- A loose frying surface for one half of a table grill's top; it lifts off for washing.
- Datum: upper face of the two rails it lies on, below the plate's middle.
- Rails run along x. Their flats reach inward from upright lips whose inner faces are at y ±100.3. An end stop stands at x -100.3, and a stone of the same kind of footprint begins at x 100.
- Rivet heads on the rails: 6 mm across, 1 mm high, at x -4.5, y ±92.5.
- A heater tube at about 725 °C passes below, its top at z -4.4.
- It carries 20 N of food, plus a press of 25 N at any point or 50 N at the middle of its outer end.
- Fat must stay on it, meat should lie clear of the fat, and food must not stick.
- At least 250 cm² of cooking surface.
- 60,000 a year at a modest cost.

Drawn steel is the cheap way to a thin, quick-heating plate: DC01, 1.2 mm, blanked, drawn, trimmed and coated with PTFE.

At 198 mm square it has 1.3 mm of play at the rails' lips. A skirt stands on the rails and raises the rim to 16 mm. The floor lies 5.5 mm below the rim, which holds the fat, and its underside is 13.7 mm above the tube. The flat floor gives about 290 cm². The skirt also passes outside the rivet heads.

Eight ribs, 9 mm wide and 2.2 mm high, lift the meat. They are low, bowed and round-ended, and the rim's inner wall slopes at 35° from upright, so the sheet draws gently.

The coat is the weak point. It lasts at 260 °C, and I estimate 260 to 290 °C at the hottest spot of an empty plate at steady full power. That has to be measured.

The part in FreeCAD (millimetres):

```python
"""Grill plate."""

from math import asin, degrees, radians, tan
import FreeCAD as App
import Part
from FreeCAD import Vector

TOP_L = 198
PLATE_H, PLATE_T, PLATE_R, PLATE_EDGE, PLATE_RIM, PLATE_DEPTH, PLATE_SLOPE = 16, 1.2, 9, 3.5, 8, 5.5, 35
RIBS, RIB_PITCH, RIB_L, RIB_BOW, RIB_W, RIB_H, RIB_SHIFT = 8, 16, 140, 10, 9, 2.2, -3

Z_AXIS = Vector(0, 0, 1)


def rounded_rect(length, width, radius, z):
    x, y = length / 2 - radius, width / 2 - radius
    corners = [(x, y), (-x, y), (-x, -y), (x, -y)]
    arcs = [
        Part.makeCircle(radius, Vector(cx, cy, z), Z_AXIS, 90 * i, 90 * i + 90)
        for i, (cx, cy) in enumerate(corners)
    ]
    edges = []
    for i, arc in enumerate(arcs):
        edges.append(Part.makeLine(arcs[i - 1].Vertexes[-1].Point, arc.Vertexes[0].Point))
        edges.append(arc)
    return Part.Wire(edges)


def tapered_block(length, width, radius, z, height, taper):
    """A rounded block that narrows from z on; a negative height goes down."""
    inset = abs(height) * tan(radians(taper))
    start = rounded_rect(length, width, radius, z)
    end = rounded_rect(length - 2 * inset, width - 2 * inset, radius - inset, z + height)
    return Part.makeLoft([start, end], True, True)


def basin(length, width, radius, top, depth, slope):
    """A rounded block that narrows downward from the height top."""
    return tapered_block(length, width, radius, top, -depth, slope)


def flat_face(shape, z):
    """The level face at the height z."""
    return [f for f in shape.Faces if all(abs(v.Z - z) < 1e-4 for v in f.Vertexes)][0]


def cap_radius(width, height):
    """Radius of the arc that is so wide and so high."""
    return width ** 2 / (8 * height) + height / 2


def plate_form(skin):
    """All that lies a skin below the grill plate's upper face."""
    floor = PLATE_H - PLATE_DEPTH
    top = PLATE_H - skin
    rim = PLATE_RIM - skin * tan(radians(45 - PLATE_SLOPE / 2))
    form = tapered_block(TOP_L - 2 * skin, TOP_L - 2 * skin, PLATE_R - skin, 0, top, 1)
    form = form.makeFillet(PLATE_EDGE - skin, flat_face(form, top).Edges)
    form = form.cut(
        basin(TOP_L - 2 * rim, TOP_L - 2 * rim, PLATE_R + PLATE_RIM - rim, top, PLATE_DEPTH, PLATE_SLOPE)
    )
    form = form.makeFillet(PLATE_EDGE + skin, flat_face(form, floor - skin).Edges)
    mouth = min(flat_face(form, top).Wires, key=lambda wire: wire.Length)
    form = form.makeFillet(PLATE_EDGE - skin, mouth.Edges)

    # bowed ribs with round ends
    r, bow_r = cap_radius(RIB_W, RIB_H), cap_radius(RIB_L, RIB_BOW)
    half = degrees(asin(RIB_L / 2 / bow_r))
    centre = Vector(bow_r - RIB_BOW + RIB_SHIFT, 0, floor + RIB_H - r)
    ends = []
    for side in (-1, 1):
        end = Part.makeSphere(r - skin, Vector(), Z_AXIS, 0, 90, 360)
        end.rotate(Vector(), Vector(1, 0, 0), -90 * side)
        end.translate(Vector(bow_r, 0, 0))
        end.rotate(Vector(), Z_AXIS, 180 + side * half)
        ends.append(end)
    rib = Part.makeTorus(bow_r, r - skin, Vector(), Z_AXIS, 0, 360, 2 * half)
    rib.rotate(Vector(), Z_AXIS, 180 - half)
    rib = rib.multiFuse(ends)
    rib.translate(centre)
    ribs = []
    for i in range(RIBS):
        ribs.append(rib.translated(Vector((i - (RIBS - 1) / 2) * RIB_PITCH, 0, 0)))
    return form.multiFuse(ribs)


result = plate_form(0).cut(plate_form(PLATE_T)).removeSplitter()
Part.show(result)
```
